This part turns a piston's 5.6 mm lift into the opening and closing of two gripper jaws; 1,500 a year, greased. Origin: on the axis, 0.3 above the floor of its room, Z up, mm, lowered position.

- Jaws, left and right: slanted T-recesses leaning 20°, tops inward, 2.6 thick, 4.9 wide, throat 2.3, middles at X ±7.4, Z 2.4. The jaws' noses lie on parallel planes through X ±0.5, Z 10.45.
- Keyway in the body: 4.47 wide in X, 18 long in Y, corners R1.7.
- Cover above: underside at Z 10.7.
- Bush: 5 mm bore, Z -0.4 to -3.9, with a 5 mm rod seal below it.
- Piston: 5 mm seat, floor at Z -13.7, held by one M3 screw from below that enters 5.6.

The piston pushes with 271 N. If one jaw meets the work alone, that push acts 8.7 off the axis and 450 N acts sideways.

The hooks rub under load and the rod passes a seal, so both need a hard ground surface: 16MnCr5, turned from bar, its head milled from both sides, then case-hardened and ground.

Head and rod are one piece, and the M3 thread is blind, so no air path runs through the rod.

The head is 4.8 high. With 5.6 of lift that leaves 0.3 below and above. Each hook is 4.1 wide and 2.56 thick, with 0.04 of play; its 1.9 web bends to 271 × 5.5 / 7.3 = 204 MPa, plus 49 of thrust. Lead-ins at the hooks' lower ends help them into the jaws.

Two wings, 4.42 wide and 14.6 across, guide it in the keyway. The rod is 4.95. With the wedge raised and one jaw loaded, its root bends with about 1,800 N mm: 172 MPa at the 4.75 relief, which also lets the grinding wheel run out.

The part in FreeCAD (millimetres):

```python
"""Wedge. Two slanted T-hooks and two guide wings on a core, in one piece with the rod; the origin lies under the core"""

from math import cos, radians, tan
import FreeCAD as App
import Part
from FreeCAD import Vector

HEIGHT = 30
SEAL_RAMP = 30  # angle of the lead-ins that a seal passes
RECESS_DEPTH = 3.1  # underside of the lowered piston, on the same scale as SLOT_Z
SLOT_Z = 19
COAT_GROWTH = 0.03  # what the lapped hard anodising takes off a slot's width
NOSE_GAP = 0.25  # the nose runs under the cover
NOSE_TOP = HEIGHT - NOSE_GAP - SLOT_Z
NOSE_X = 0.5  # its tip, off the centre line when closed
PISTON_STROKE = 5.6
ROD_D, ROD_PLAY = 5, 0.05
BUSH_SINK = 0.1
BUSH_HEAD = 2.5
BUSH_SPIGOT = 1
BUSH_Z = SLOT_Z - BUSH_SINK - BUSH_HEAD
GLAND_LEDGE = 0.5
GLAND_WIDTH = 2.2
GLAND_Z = BUSH_Z - BUSH_SPIGOT - GLAND_WIDTH
GLAND_BOSS_Z = GLAND_Z - GLAND_LEDGE
PISTON_Z = RECESS_DEPTH
DISH_Z = GLAND_BOSS_Z - PISTON_STROKE - PISTON_Z
ROD_SEAT_DEPTH = 1.5
WEDGE_ANGLE = 20
WEDGE_GAP = 0.3  # over the slot's floor when closed
WEDGE_Z = SLOT_Z + WEDGE_GAP
WEDGE_HEIGHT, WEDGE_WIDTH = 4.8, 6.2
HOOK_WIDTH, WEB_WIDTH, HOOK_LEAD_IN = 4.1, 1.9, 0.5
LIP_THICKNESS, HOOK_THICKNESS = 2.4, 2.6
HOOK_PLAY, CORE_GAP = 0.04, 0.25
HOOK_INNER, HOOK_OUTER = LIP_THICKNESS + HOOK_PLAY / 2, LIP_THICKNESS + HOOK_THICKNESS - HOOK_PLAY / 2
KEYWAY_WIDTH, KEYWAY_LENGTH, KEYWAY_R = 4.5, 18, 1.7
WING_PLAY, WING_ROOT_R = 0.05 + COAT_GROWTH, 0.4
WING_WIDTH, WING_SPAN = KEYWAY_WIDTH - WING_PLAY, KEYWAY_LENGTH - 2 * KEYWAY_R
ROD_LENGTH = WEDGE_Z - (PISTON_Z + DISH_Z - ROD_SEAT_DEPTH)
ROD_RELIEF_WIDTH, ROD_RELIEF_D, ROD_RELIEF_R = 0.55, 4.75, 0.4  # run-out for the grinding wheel
ROD_RAMP = 0.2
ROD_THREAD, ROD_DRILL = 6.5, 7.6  # depths
M2_5, M3, M4, M5 = 2.5, 3, 4, 5
PITCH = {M2_5: 0.45, M3: 0.5, M4: 0.7, M5: 0.8}
DRILL_POINT = 140


def point_length(d):
    return d / 2 / tan(radians(DRILL_POINT / 2))


def ramp_length(rise):
    return rise / tan(radians(SEAL_RAMP))


def counterbore(d, depth):
    return Part.makeCylinder(d / 2, depth)


def drill(d, depth):
    return counterbore(d, depth).fuse(Part.makeCone(d / 2, 0, point_length(d), Vector(0, 0, depth)))


def tapped(d, thread, depth):
    return counterbore(d, thread).fuse(drill(d - PITCH[d], depth))


def wedge_x(u, z):
    """Where the slanted plane at u from the nose cuts the height z of the wedge."""
    a = radians(WEDGE_ANGLE)
    return NOSE_X + (SLOT_Z + NOSE_TOP - WEDGE_Z - z) * tan(a) + u / cos(a)


def hook_flank(u, into):
    """Up the right-hand flank at u, from the underside through its lead-in to the top; into: the way along x to the hook's metal."""
    rise = HOOK_LEAD_IN * cos(radians(WEDGE_ANGLE))
    return [(wedge_x(u, 0) + into * HOOK_LEAD_IN, 0), (wedge_x(u, rise), rise), (wedge_x(u, WEDGE_HEIGHT), WEDGE_HEIGHT)]


def front_face(points):
    points = [Vector(x, 0, z) for x, z in points]
    return Part.Face(Part.makePolygon(points + points[:1]))


def wedge_outline(right, left=None):
    """A part of the wedge from the front, between two rising flanks; the left one is the right one's mirror image unless it is given."""
    return front_face(right + (left or [(-x, z) for x, z in right])[::-1])


def extrude_both(face, amount):
    return face.translated(Vector(0, -amount, 0)).extrude(Vector(0, 2 * amount, 0))


outer, inner = hook_flank(HOOK_OUTER, -1), hook_flank(HOOK_INNER, 1)
r, relief = (ROD_D - ROD_PLAY) / 2, ROD_RELIEF_D / 2

# Core and wings, trimmed to clear the jaws' noses
core = Part.makeBox(WING_SPAN, WEDGE_WIDTH, WEDGE_HEIGHT, Vector(-WING_SPAN / 2, -WEDGE_WIDTH / 2, 0))
wings = Part.makeBox(WING_WIDTH, WING_SPAN, WEDGE_HEIGHT, Vector(-WING_WIDTH / 2, -WING_SPAN / 2, 0))
core = core.fuse(wings).removeSplitter()
roots = [e for e in core.Edges
         if abs(abs(e.CenterOfMass.x) - WING_WIDTH / 2) < 0.01 and abs(abs(e.CenterOfMass.y) - WEDGE_WIDTH / 2) < 0.01]
core = core.makeFillet(WING_ROOT_R, roots)
core = core.common(extrude_both(wedge_outline([(wedge_x(-CORE_GAP, z), z) for z in (0, WEDGE_HEIGHT)]), WING_SPAN))

# Web and hooks
web = extrude_both(wedge_outline(outer), WEB_WIDTH / 2)
hook = extrude_both(wedge_outline(outer, inner), HOOK_WIDTH / 2)
hooks = [hook, hook.mirror(Vector(0, 0, 0), Vector(1, 0, 0))]

# Rod, with a ramp that leads it through its seal
rod = front_face([(0, -ROD_LENGTH), (r - ROD_RAMP, -ROD_LENGTH), (r, ramp_length(ROD_RAMP) - ROD_LENGTH),
                  (r, -ROD_RELIEF_WIDTH - ramp_length(r - relief)), (relief, -ROD_RELIEF_WIDTH), (relief, 0), (0, 0)])
rod = rod.revolve(Vector(0, 0, 0), Vector(0, 0, 1), 360)
wedge = core.multiFuse([web, *hooks, rod]).removeSplitter()
rod_root = [e for e in wedge.Edges
            if isinstance(e.Curve, Part.Circle) and abs(e.CenterOfMass.z) < 0.01 and abs(e.Curve.Radius - relief) < 0.01]
wedge = wedge.makeFillet(ROD_RELIEF_R, rod_root)

# Blind thread for the piston screw
wedge = wedge.cut(tapped(M3, ROD_THREAD, ROD_DRILL).translated(Vector(0, 0, -ROD_LENGTH)))

result = wedge.removeSplitter()
Part.show(result)
```
